Design the keeper that stops a 20 mm pivot pin from turning or sliding out of its steel cheek. Use the pin's axis and the cheek's outer face as datum. The pin stands 12 mm out of the cheek. It has a flat-bottomed slot across one side, 6.2 mm wide, starting 0.1 mm inside the cheek's face, with its floor 5.9 mm from the axis. Two tapped M8 holes in the 10 mm cheek lie 16 mm from the axis on the slot's side, 18 mm to either side of its centre. The pin carries about 10 kN, so friction in its bushes can twist it with some 15 N m. It must come off with one spanner when the pin is drawn for service. Salt water and grit; 120 a year.

A flat bar bolted to the cheek, with one long edge in the slot, blocks both movements at once. It is laser-cut from 6 mm S235 and zinc plated; the thickness leaves 0.2 mm in the slot. Hot-rolled sheet of this gauge can be some 0.25 mm over, which would not enter the slot, so the sheet is measured before cutting and used only up to 6.1 mm.

The plate is 20 mm wide and its holes lie on its centreline, 16 mm from the pin's axis. Its edge therefore stands 6 mm from the axis, 0.1 mm off the slot's floor and about 4 mm into the pin. When the pin tries to turn, the floor meets that straight edge over a 16 mm chord. The 15 N m then becomes about 1.9 kN at one end of the chord, 8 mm from the middle, which two M8 bolts hold easily.

The length is 56 mm, which leaves 10 mm from each hole to the end. The 9 mm holes let the plate find its place. It is symmetrical, so it fits any way round, and M8 x 16 bolts use the cheek's full thickness.

The model, in build123d:

```python
"""Pin plate. The origin is the plate's centre, on the cheek's outer face, with z pointing away from the cheek; the pin's axis lies at x = -16, y = 0."""

from build123d import *

SIDES = (1, -1)
CLEAR = {3: 3.4, 4: 4.5, 5: 5.5, 6: 6.6, 8: 9, 10: 11, 12: 13, 16: 17}
PIN_PLATE = (20, 56, 6)
PIN_PLATE_HOLES = 18
BASE = (Align.CENTER, Align.CENTER, Align.MIN)


def outline(points, plane=Plane.XY):
    """A closed outline; a third number rounds that corner."""
    area = sum(a[0] * b[1] - b[0] * a[1] for a, b in zip(points, points[1:] + points[:1]))
    with BuildSketch() as sketch:
        Polygon(*[p[:2] for p in points[:: 1 if area > 0 else -1]], align=None)
        for p in points:
            if len(p) > 2 and p[2]:
                fillet(sketch.vertices().sort_by_distance((p[0], p[1], 0))[0], p[2])
    return plane * sketch.sketch


def oblong(w, h, r, x=0, y=0):
    return [(x - w / 2, y - h / 2, r), (x + w / 2, y - h / 2, r), (x + w / 2, y + h / 2, r), (x - w / 2, y + h / 2, r)]


points = oblong(*PIN_PLATE[:2], 2)
t = PIN_PLATE[2]
holes = [(0, s * PIN_PLATE_HOLES, CLEAR[8]) for s in SIDES]

with BuildPart() as part:
    extrude(outline(points), t)
    for x, y, d in holes:
        with Locations((x, y)):
            Cylinder(d / 2, t, align=BASE, mode=Mode.SUBTRACT)

result = part.part
```
